One end of a magnetic drum turns on a fixed shaft, and this part closes that end and holds the bearing. Everything is measured from the drum's axis. It seats on a steel ring, 564 mm outside, with twelve tapped M6 holes at a radius of 268 mm and two opposite 6 mm dowels at 250 mm that stand out 6 mm, each on the line from the axis to one of those holes. The bought flanged bearing unit sits on the outer face: its pilot is 70 mm across and 6 mm deep, and four M10 screws lie on a 63.6 mm square through its 7 mm flange. The bearing brings about 700 N across the axis. Grit and damp must stay out of the drum, and magnets close behind must not pull on the part. It comes off for service; 60 a year.

This is a closed disc whose accuracy lies in three places: the bore and the two dowel seats. I laser cut it from 10 mm 304, which magnets barely attract, drill it in a jig, then mill those three.

The 70 mm bore centres the bearing's pilot. One dowel enters a round seat 6.03 mm wide, the other a slot 8 mm long that points at the axis. The slot takes up any error in the 500 mm between the dowels, so they locate the disc without fighting each other. Both seats are blind, 7 mm deep for 6 mm of dowel, so no dust enters there.

Thickness follows from the bearing screws. They thread into the disc itself, since nobody can reach a nut inside the closed drum, and M10 × 16 screws through the 7 mm flange get 9 mm of thread.

The rim's twelve holes are countersunk, which keeps the turning face flush.

The part in CadQuery (millimetres):

```python
"""Clamp head."""

import cadquery as cq

CLEAR = {5: 5.5, 6: 6.6, 8: 9, 10: 11}  # clearance holes
HEAD_R = 282
HEAD_T = 10
HEAD_SCREW_R = 268
HEAD_SCREWS = 12
COUNTERSINK = 13.5
HEAD_PIN, HEAD_PIN_R = (6, 14), 250  # two dowels in each end ring set its head on the drum's axis
PIN_SEAT, PIN_SLOT = (HEAD_PIN[0] + 0.03, 7), 8  # width and depth of a head's blind hole and slot, and the slot's length
UCFC205 = dict(bore=25, side=115, bolts=63.6, flange=7, body=21, height=29.8, ring=(34, 34.1), pilot=(70, 6))  # its pilot centres it
PILOT_D = UCFC205["pilot"][0]  # H8 in the heads

bolt_hole = 10

head = (
    cq.Workplane("XY")
    .circle(HEAD_R)
    .extrude(-HEAD_T)
    .faces(">Z")
    .workplane(origin=(0, 0, 0))
    .hole(PILOT_D)
    .rarray(UCFC205["bolts"], UCFC205["bolts"], 2, 2)
    .hole(bolt_hole)
    .polarArray(HEAD_SCREW_R, 0, 360, HEAD_SCREWS)
    .cskHole(CLEAR[6], COUNTERSINK, 90)
)

pin_seats = (
    cq.Workplane("XY", origin=(0, 0, -HEAD_T))
    .moveTo(HEAD_PIN_R, 0)
    .circle(PIN_SEAT[0] / 2)
    .moveTo(-HEAD_PIN_R, 0)
    .slot2D(PIN_SLOT, PIN_SEAT[0])
    .extrude(PIN_SEAT[1])
)

result = head.cut(pin_seats)
```
